A motor's connector housing stands on top of its rear casting, and wires pass up between the two. This part seals that joint against dust and drips at up to 110 °C. Count from the housing's front edge and its centreline. The housing's underside is 37.5 long and 71 wide, and open behind its front wall from 4.5 to 13.8, in two rooms that each reach from 3.6 off the centreline (1.2 behind the middle screw) out to 33.3; the casting's top face lies below it from 2.5 to 36 and is about 70 wide. Two wire windows, each 26.5 long and 15 wide with 4.5 corners, are centred at 19.25, 13.5 to either side. Three screw pads, up to 5.8 across, keep the faces 1.0 apart: one at 6.5 on the centreline and two at 33, 31.5 to either side. Fitters may lift the housing and turn it round. We build 10,000 motors a year with one each.

Lifting and refitting calls for something soft that needs no sealant, so I use closed-cell silicone foam, which also takes the heat. It is cut from 1.5 mm sheet on a steel-rule die and squeezed to the 1.0 that the pads set.

It is one flat sheet, 36.1 long and 70.6 wide, just inside the housing's edges, with the two windows cut to the casting's own size. Behind the windows 3.5 of foam is squeezed; in front it is only 2, because the housing's wall ends at 4.5, and beside the housing's rooms about 1.7. The middle pad stands between the windows, so it gets a 5.9 hole. The foam is thin there: only 1.05 is squeezed in front of the hole and 0.65 on each side, between it and the rooms, so water that creeps in round the pad has 1.7 to cross in all, as beside the rooms. The pad's screw lies inside the seal and needs sealing under its head. The two rear pads are left outside by notching the corners, so plain screws serve there. The sheet turns round together with the housing.

The model, in FreeCAD:

```python
"""Connector gasket."""

import math

import FreeCAD as App
import Part
from FreeCAD import Vector

FOAM_T = 1.5
PAD_D = 5.6  # pads round the screws keep housing and casting 1.0 apart, and carry the screws' force
BELL_AT = 139
BELL_L = 33.5
WINDOW_AT, WINDOW = 13.5, (15, 26.5, 4.5)  # two in the top, long enough for the connector housing either way round
BOX_AT = 136.5
BOX_W = 71
FOOT_L = 37.5
FOOT_SCREW_AT = (33, 31.5)
LONG_SCREW_AT = 6.5


def rounded(points):
    """A face of (x, y, radius) corners, each a right angle."""
    corners = [Vector(x, y, 0) for x, y, _ in points]
    arcs = []
    for i, (x, y, radius) in enumerate(points):
        corner = corners[i]
        before = (corners[i - 1] - corner).normalize()
        after = (corners[(i + 1) % len(corners)] - corner).normalize()
        middle = corner + (before + after) * (radius * (1 - math.sqrt(0.5)))
        arcs.append((corner + before * radius, middle, corner + after * radius))
    edges = []
    for i, arc in enumerate(arcs):
        edges.append(Part.Arc(*arc).toShape())
        edges.append(Part.LineSegment(arc[2], arcs[(i + 1) % len(arcs)][0]).toShape())
    return Part.Face(Part.Wire(edges))


BOX_SCREWS = [(LONG_SCREW_AT, 0), (FOOT_SCREW_AT[0], FOOT_SCREW_AT[1]), (FOOT_SCREW_AT[0], -FOOT_SCREW_AT[1])]


def box_gasket_outline():
    """Its rear corners are notched round the pads of the foot."""
    middle, side, room = BELL_AT + BELL_L / 2 - BOX_AT, BOX_W / 2 - 0.2, PAD_D / 2 + 0.15
    x, y = FOOT_SCREW_AT[0] - room, FOOT_SCREW_AT[1] - room
    half = [(0.4, side, 1), (x, side, 1), (x, y, 2), (FOOT_L - 1, y, 1)]
    gasket = rounded([(u, -v, r) for u, v, r in half] + half[::-1])
    width, length, radius = WINDOW
    for at in (WINDOW_AT, -WINDOW_AT):
        window = rounded([
            (middle - length / 2, at - width / 2, radius),
            (middle + length / 2, at - width / 2, radius),
            (middle + length / 2, at + width / 2, radius),
            (middle - length / 2, at + width / 2, radius),
        ])
        gasket = gasket.cut(window)
    hole = Part.Circle(Vector(*BOX_SCREWS[0], 0), Vector(0, 0, 1), room).toShape()
    gasket = gasket.cut(Part.Face(Part.Wire([hole])))
    return gasket.Faces[0]


result = box_gasket_outline().extrude(Vector(0, 0, FOAM_T))
Part.show(result)
```
